The rear legs of a garden chair are open aluminium tubes that reach the terrace at a slant. Each needs an end piece that stands flat and protects the floor.

- Tube: oval, 44 × 25 mm outside, wall 2 mm, cut square.
- The leg stands at 63° to the floor, its long axis in the plane of the slant. The centre of the tube's end is 13.3 mm above the floor.
- The tube has a 5.5 mm hole in its lower side, centred 11 mm from the end.
- Load: up to 750 N, with the chair dragged now and then.
- Rain gets into the leg and must run out.
- Fitted by hand after the tube is coated, and not to fall off when the chair is lifted.
- Needed: 40,000 a year.

A sole cut at 63° makes the piece a wedge: about 4 mm long on the leg's lower side and 26 on the upper. It continues the tube's oval outline, and the sole's edge is rounded to R2.

I mould it in PP, which is tough, slides on stone without marking it and flexes enough for a snap. A hollow stub reaches 14 mm into the tube with 0.2 mm of room all round and a 1.6 mm wall. Two slits free a tongue in the stub. It carries a 5 mm button that stands out 1 mm and drops 0.7 mm into the tube's hole; a 15° ramp leads it in, so a push by hand is enough.

The wedge is cored from the stub's side, which leaves a 3.5 mm sole and avoids a thick lump that would sink. A 3 mm hole through the sole drains the leg.

CAD program (CadQuery, mm):

```python
"""Rear foot. Drawn from the tube's end along +Z; the sole lies on the floor, and +X is the leg's lower side."""

from math import cos, radians, sin, tan
import cadquery as cq

HINGE_HEIGHT = 595
REAR_SLOPE = 63
WALL = 2
VENT_D = 3
LEG_W = 25
SOLE_R = 2
REAR_DEPTH, REAR_OFFSET, REAR_NECK, REAR_LENGTH = 44, -18, 38, 624
PLUG_L = 14
PLUG_WALL = 1.6
BARB_AT = 11
BARB_D = 5
BARB_H = 0.7
SLIT = 1.2
SLIDE_DRAFT = 0.6
SHELL = 3.5
SPIGOT_PLAY = 0.4


def lofted(start, end):
    """Through an oval that is inset at each height; start and end are (z, inset)."""
    (z0, inset0), (z1, inset1) = start, end
    return (
        cq.Workplane("XY", origin=(0, 0, z0))
        .ellipse(REAR_DEPTH / 2 - inset0, LEG_W / 2 - inset0)
        .workplane(offset=z1 - z0)
        .ellipse(REAR_DEPTH / 2 - inset1, LEG_W / 2 - inset1)
        .loft(ruled=True)
    )


def barb(bore):
    """A round button that stands out of a springy tongue into a hole of the tube; its ramp lies ahead."""
    top = bore + BARB_H
    ramp = (
        cq.Workplane("XZ")
        .moveTo(top, -BARB_AT + BARB_D / 4)
        .lineTo(top, -BARB_AT - BARB_D)
        .lineTo(top - 1.25 * BARB_D * tan(radians(15)), -BARB_AT - BARB_D)
        .close()
        .extrude(BARB_D, both=True)
    )
    return (
        cq.Workplane("YZ", origin=(bore - 1.5, 0, -BARB_AT))
        .circle(BARB_D / 2)
        .extrude(1.5 + BARB_H)
        .cut(ramp)
    )


high = 40

# the floor, seen from the tube's end
angle = radians(180 + REAR_SLOPE)
end_height = HINGE_HEIGHT + (REAR_NECK + REAR_LENGTH) * sin(angle) + REAR_OFFSET * cos(angle)
floor = cq.Plane(
    origin=(0, 0, -end_height / sin(angle)),
    xDir=(0, 1, 0),
    normal=(cos(angle), 0, sin(angle)),
)

inset = WALL + SPIGOT_PLAY / 2
inside = inset + PLUG_WALL
bore = REAR_DEPTH / 2 - WALL

below_floor = cq.Workplane(floor).rect(100, 100).extrude(-100)
below_shell = cq.Workplane(floor).workplane(offset=SHELL).rect(100, 100).extrude(-100)
core = lofted((-PLUG_L, inside), (high, inside + 0.6)).cut(below_shell)

foot = (
    lofted((0, 0), (high, 0.6))
    .cut(below_floor)
    .faces(">Z")
    .edges()
    .fillet(SOLE_R)
    .cut(cq.Workplane("XY").circle(VENT_D / 2).extrude(high))  # drain
)

# a slit on each side of the tongue, wider towards the plug's end
slit_y = (BARB_D + 1 + SLIT) / 2
slit_end = SLIT / 2 + PLUG_L * tan(radians(SLIDE_DRAFT))
slit = (
    cq.Workplane("YZ", origin=(bore / 2, 0, 0))
    .polyline(
        [
            (slit_y - SLIT / 2, -1),
            (slit_y + SLIT / 2, -1),
            (slit_y + slit_end, -1 - PLUG_L),
            (slit_y - slit_end, -1 - PLUG_L),
        ]
    )
    .close()
    .extrude(bore)
)

result = (
    foot.union(lofted((0, inset), (-PLUG_L, inset + 0.15)))
    .union(barb(bore))
    .cut(core)
    .cut(slit)
    .cut(slit.mirror("XZ"))
)
```
